Wanted: a seal between the floor nozzle of a robot vacuum and the dust bin that drops on to it from above.

- The nozzle's flat flange has a slot of 45.3 x 5.8 mm with round ends. The bin's flat underside has a matching slot of 45.4 x 5.9 mm directly above.
- With the bin latched, the two faces are 2.8 to 3.0 mm apart.
- From the slot's centre, the flange reaches 29 mm to each side, 8.5 mm forward and 16 mm back. Screw heads stand on it from 10 mm behind the centre.
- The seal may push the bin up with 2 N at most.
- It stays on the flange when the bin is lifted out, thousands of times.
- Dusty air at 7 m/s passes through it.
- 200,000 a year.

A push limit of 2 N rules out solid rubber, which would need a thin lip and a closely held gap. Soft open-cell foam takes up the moulded parts' tolerances, and with an adhesive back it stays on the flange.

The foam is 4 mm thick, so the gap squeezes it by 25 to 30%. It then presses with up to 3 kPa. The ring covers 448 mm², so it pushes with 1.3 N.

The opening is 46 x 6.5 mm, about 0.3 mm back from the slots' edges all round, so a ring stuck on slightly askew hardly narrows the air's path. The outside is 54 x 14.5 mm. This gives a band of 4 mm, stays on the flange with 1.3 mm to spare in front, and keeps clear of the screw heads.

Both outlines are plain slots, cut by one die.

The model, in CadQuery:

```python
"""Inlet seal."""

import cadquery as cq

INLET_W = 45
INLET_L = 5.5
INLET_SEAL_OUTSIDE, INLET_SEAL_INSIDE, INLET_SEAL_T = 9, 1, 4  # beyond the slot's sizes

result = (
    cq.Workplane("XY")
    .slot2D(INLET_W + INLET_SEAL_OUTSIDE, INLET_L + INLET_SEAL_OUTSIDE)
    .slot2D(INLET_W + INLET_SEAL_INSIDE, INLET_L + INLET_SEAL_INSIDE)
    .extrude(INLET_SEAL_T)
)
```
